Bottom plate of a wheeled robot's base; the robot weighs up to 150 kg. Datum: the base's middle at floor level, x rearward.

Uprights of 8 mm mild steel stand at z = 56. Their tabs, 24 mm wide and 6 mm long, point down: on the x axis at x = −200, −90, 20 and 185; across it at x = 222, y = ±40; and at both front corners, 248 mm out on the diagonal, ±36 mm across.

Wheels of 200 × 46 mm turn on all four diagonals, centred 304 mm out at z = 100. The rear wheels' carriers start 244 mm out, rock, and dip to z = 54.6.

Side panels form an octagon with inner faces at 308 mm, and 290.7 on the diagonals. Their 4.5 mm holes lie at z = 52: ±80 mm on each short side, and 128 mm anticlockwise from the middle of each diagonal side.

Dry hall. 100 a year.

The uprights are mild steel, so the plate is S235 and they can be welded in. It is laser-cut, with slots of 24.2 × 8.2 mm that locate every upright without a jig.

At 8 mm thick, the tabs end 2 mm short of the underside, which leaves room for a plug weld from below. The thickness also leaves 2 mm of metal on either side of an M4 thread in the edge. Twelve such threads, drilled and tapped after cutting, take the side panels.

The outline fills the octagon, 616 mm across. Each wheel gets a notch 212 mm wide. At the plate's top face the wheel is 180 mm across, so 16 mm stays free on each side. The front notches begin 268 mm out and leave 16 mm of plate beyond the uprights' slots. The rear ones begin at 236 mm, because the rocking carriers dip below the plate's top and would strike it. That leaves them 8 mm.

The part in CadQuery (millimetres):

```python
"""Floor plate."""

import math
import cadquery as cq

PITCH = {3: 0.5, 4: 0.7, 5: 0.8, 6: 1, 8: 1.25, 10: 1.5}
BASE_HALF, BASE_FLAT = 310, 104  # half across the flats, half a short side
CORNER_AT = (BASE_HALF + BASE_FLAT) / math.sqrt(2)  # of the long faces, from the middle
SHEET = 2
FLOOR_Z = 48
PLATE_T = 8
ARCH_HALF = 106
BRACKET_AT = 252  # outer face of a wheel's bracket
TAB_W = 24
TAB_PLAY = 0.2
ROCKER_X = 236
GUIDE_Y = 80
THRUST_T = 2


def thread_in(m, grip):
    """The depth to tap for a screw that enters so far."""
    return grip + 1.6 * PITCH[m]


WHEEL_ANGLES = {"rear right": 45, "front right": 135, "front left": 225, "rear left": 315}
SKIRT_SCREWS, SKIRT_END_SCREW = (-80, 80), 128


def octagon(half, corner, inset=0):
    flat = corner * math.sqrt(2) - half - inset * math.tan(math.radians(22.5))
    half -= inset
    return [(half, -flat), (half, flat), (flat, half), (-flat, half), (-half, flat), (-half, -flat), (-flat, -half), (flat, -half)]


BULKHEAD_X = ROCKER_X - 2 * PLATE_T - THRUST_T  # its front face
BRACKET_TABS = (-36, 36)
BULKHEAD_TABS = (-GUIDE_Y / 2, GUIDE_Y / 2)
KEEL_TABS = (-200, -90, 20, 185)


def turned_about_z(piece, angle):
    return piece.rotate((0, 0, 0), (0, 0, 1), angle)


def tab_slots(points, length=PLATE_T + TAB_PLAY, width=TAB_W + TAB_PLAY):
    return cq.Workplane("XY", origin=(0, 0, FLOOR_Z)).pushPoints(points).rect(length, width).extrude(PLATE_T)


def blind_tap(d, depth):
    """A tapped hole that runs along -X from the middle of the plate's thickness."""
    r, core = d / 2, d / 2 - PITCH[d] / 2
    low = depth + 1.6 * PITCH[d]
    return (
        cq.Workplane("XY", origin=(0, 0, FLOOR_Z + PLATE_T / 2))
        .polyline([(0, 0), (0, r), (-depth, r), (-depth, core), (-low, core), (-low - 0.6 * core, 0)])
        .close()
        .revolve(360, (0, 0, 0), (1, 0, 0))
    )


plate = (
    cq.Workplane("XY", origin=(0, 0, FLOOR_Z))
    .polyline(octagon(BASE_HALF, CORNER_AT, SHEET))
    .close()
    .extrude(PLATE_T)
    .edges("|Z")
    .fillet(6)
)

# wheel arches, and the slots for the front wheels' brackets
for name, angle in WHEEL_ANGLES.items():
    front = "front" in name
    arch = cq.Workplane("XY").box(90, 2 * ARCH_HALF, PLATE_T, centered=(False, True, False))
    arch = arch.translate((BRACKET_AT + (16 if front else -16), 0, FLOOR_Z))
    plate = plate.cut(turned_about_z(arch, angle))
    if front:
        for y in BRACKET_TABS:
            plate = plate.cut(turned_about_z(tab_slots([(BRACKET_AT - PLATE_T / 2, y)]), angle))

# slots for the bulkhead and the keel
plate = plate.cut(tab_slots([(BULKHEAD_X + PLATE_T / 2, y) for y in BULKHEAD_TABS]))
plate = plate.cut(tab_slots([(x, 0) for x in KEEL_TABS], TAB_W + TAB_PLAY, PLATE_T + TAB_PLAY))

# skirt screws: two in a short side and one at the far end of the long face that follows it
screw_hole = blind_tap(4, thread_in(4, 6))
for turn in range(0, 360, 90):
    for y in SKIRT_SCREWS:
        plate = plate.cut(turned_about_z(screw_hole.translate((BASE_HALF - SHEET, y, 0)), turn))
    plate = plate.cut(turned_about_z(screw_hole.translate((CORNER_AT - SHEET, SKIRT_END_SCREW, 0)), turn + 45))

result = plate
```
